Spray and ash hit this camera's face all day, so a servo inside wipes its window. We need 80 housings a year, tight to IP65. Positions are from the middle of the front face's foot: x sideways, z up, depth backward. The window is 36 x 2 mm, centred at x 16, z 33. The wiper's 8 mm spindle comes through at x -28, z 19, with an 8 x 15 x 3 seal. Behind them lie a camera module 28 mm square and a servo 13 wide, from z 12 to 42; both reach to depth 55 and hang on a removable back. Two M4 screws from below hold the housing at x ±9, depth 45. The cable enters at the +x side through an M12 x 1.5 gland, at depth 40, z 28.

One block of 6061-T6, milled from the back, gives a housing whose only large joint is the back. It is 82 mm wide over the body and 55 deep, with 5 mm walls and a 4 mm front. The window lies in a 2 mm recess over a 28 mm opening; the seal sits 3 mm deep and leaves a 1 mm shoulder.

Mounting screws must not pierce the inside, so the floor is 11 mm thick above them and their holes stop 3.4 short. Beside them, under the servo, it drops to 5. The mouth's corners have an 8.5 radius, which leaves metal for three corner screws. On the servo's side the top is raised by 5 mm and takes two more. A rebate 0.8 deep squeezes a 1 mm gasket by 20 %. Small ears stand out at both sides of the back.

CAD program (build123d, mm):

```python
"""Camera housing."""

from build123d import *

CAM_W = 82
CAM_L = 55
CAM_H = 55
CAM_STEP = (-8, 5)
CAM_WALL = 5
CAM_BACK = 3.04
CAM_EAR, CAM_EAR_T, CAM_EAR_Z, CAM_TOP_SCREWS = 5, 5, (12, 42), (-33, -21)
LENS_AT = (16, 33)
LENS_D = 36
WIPER_AT = (-28, 19)
CAM_FLOOR = 11
CAM_CORNER = 8.5
REBATE_W = 2.5
REBATE_H = 0.8
SPINDLE_SEAL = (8, 15, 3)
CAM_FEET = ((-9, 45), (9, 45))
CAM_GLAND = (40, 28)
PITCH = {2: 0.4, 2.5: 0.45, 3: 0.5, 4: 0.7, 5: 0.8, 6: 1, 8: 1.25, 12: 1.75}
X, Y, Z = Vector(1, 0, 0), Vector(0, 1, 0), Vector(0, 0, 1)
DOWN = (Align.CENTER, Align.CENTER, Align.MAX)
BOTH = (-1, 1)


def spots(points, out):
    """Places on a face whose outward normal is out."""
    return [Plane(p, z_dir=out).location for p in points]


def four(x, y, z):
    return [(i * x, j * y, z) for i in BOTH for j in BOTH]


def sunk(places, depth):
    return [p * Pos(0, 0, -depth) for p in places]


def drill(places, d, depth, above=0):
    with Locations(*sunk(places, -above)):
        Cylinder(d / 2, depth + above, align=DOWN, mode=Mode.SUBTRACT)


def tap(places, m, depth):
    """A blind thread, with the core hole that the tap needs under it."""
    drill(places, m, depth)
    drill(places, m - PITCH[m], depth + 1.6 * PITCH[m])


def outline(plane, *corners):
    """A face through corners (u, v) or (u, v, radius)."""
    with BuildSketch(plane) as face:
        Polygon(*[c[:2] for c in corners], align=None)
        for corner in corners:
            if len(corner) > 2:
                fillet(face.vertices().sort_by_distance((*corner[:2], 0))[0], corner[2])
    return face.sketch


def panel(plane, u, v, radius=0):
    """A rectangle that spans u and v, with round corners."""
    return outline(plane, *[(a, b, radius) if radius else (a, b) for a, b in ((u[0], v[0]), (u[1], v[0]), (u[1], v[1]), (u[0], v[1]))])


def span(width):
    return -width / 2, width / 2


BACK_SCREWS = spots([(x, CAM_L + CAM_BACK, CAM_H / 2 + z) for x, z, _ in four(CAM_W / 2 - 3.5, CAM_H / 2 - 3.5, 0) if x > 0 or z < 0]
                    + [(x, CAM_L + CAM_BACK, CAM_H + CAM_STEP[1] - 4) for x in CAM_TOP_SCREWS], Y)
SPINDLE_WAY = spots([(WIPER_AT[0], 0, WIPER_AT[1])], -Y)


def camera_outline(y):
    half, (step, rise) = CAM_W / 2, CAM_STEP
    return outline(Plane.XZ.offset(-y), (-half, 0, 2), (half, 0, 2), (half, CAM_H, 3), (step + rise, CAM_H, 8), (step, CAM_H + rise, 3), (-half, CAM_H + rise, 3))


def camera_ears(y):
    """The flange that stands out at both sides of the back."""
    half, (low, high) = CAM_W / 2, CAM_EAR_Z
    right = [(half, low - 9), (half, low - CAM_EAR, 7.5), (half + CAM_EAR, low, 3), (half + CAM_EAR, high, 3), (half, high + CAM_EAR, 7.5), (half, high + 9)]
    return outline(Plane.XZ.offset(-y), *right, *[(-x, *rest) for x, *rest in reversed(right)])


def camera_mouth(y, wider):
    wall = CAM_WALL - wider
    return panel(Plane.XZ.offset(-y), span(CAM_W - 2 * wall), (wall, CAM_H - wall), CAM_CORNER + wider)


half, roof, r = CAM_W / 2 - CAM_WALL, CAM_H - CAM_WALL, CAM_CORNER
room = outline(Plane.XZ.offset(-4), (-half, CAM_WALL, r), (-20, CAM_WALL, r), (-14, CAM_FLOOR, 2), (half, CAM_FLOOR, r), (half, roof, r), (-half, roof, r))
with BuildPart() as housing:
    extrude(camera_outline(0), -CAM_L)
    extrude(camera_ears(CAM_L), CAM_EAR_T)
    extrude(room, -CAM_L, mode=Mode.SUBTRACT)  # the floor is thick enough for blind holes
    extrude(camera_mouth(CAM_L, REBATE_W), REBATE_H, mode=Mode.SUBTRACT)
    lens = spots([(LENS_AT[0], 0, LENS_AT[1])], -Y)
    drill(lens, LENS_D + 0.1, 2)
    drill(lens, LENS_D - 8, 4)
    drill(SPINDLE_WAY, 8.5, 4)
    drill(SPINDLE_WAY, *SPINDLE_SEAL[1:])
    tap(sunk(BACK_SCREWS, CAM_BACK), 3, 6)
    tap(spots([(*p, 0) for p in CAM_FEET], -Z), 4, 6.5)
    drill(spots([(CAM_W / 2, *CAM_GLAND)], X), 12, CAM_WALL)  # M12 x 1.5 for the gland

result = housing.part
```
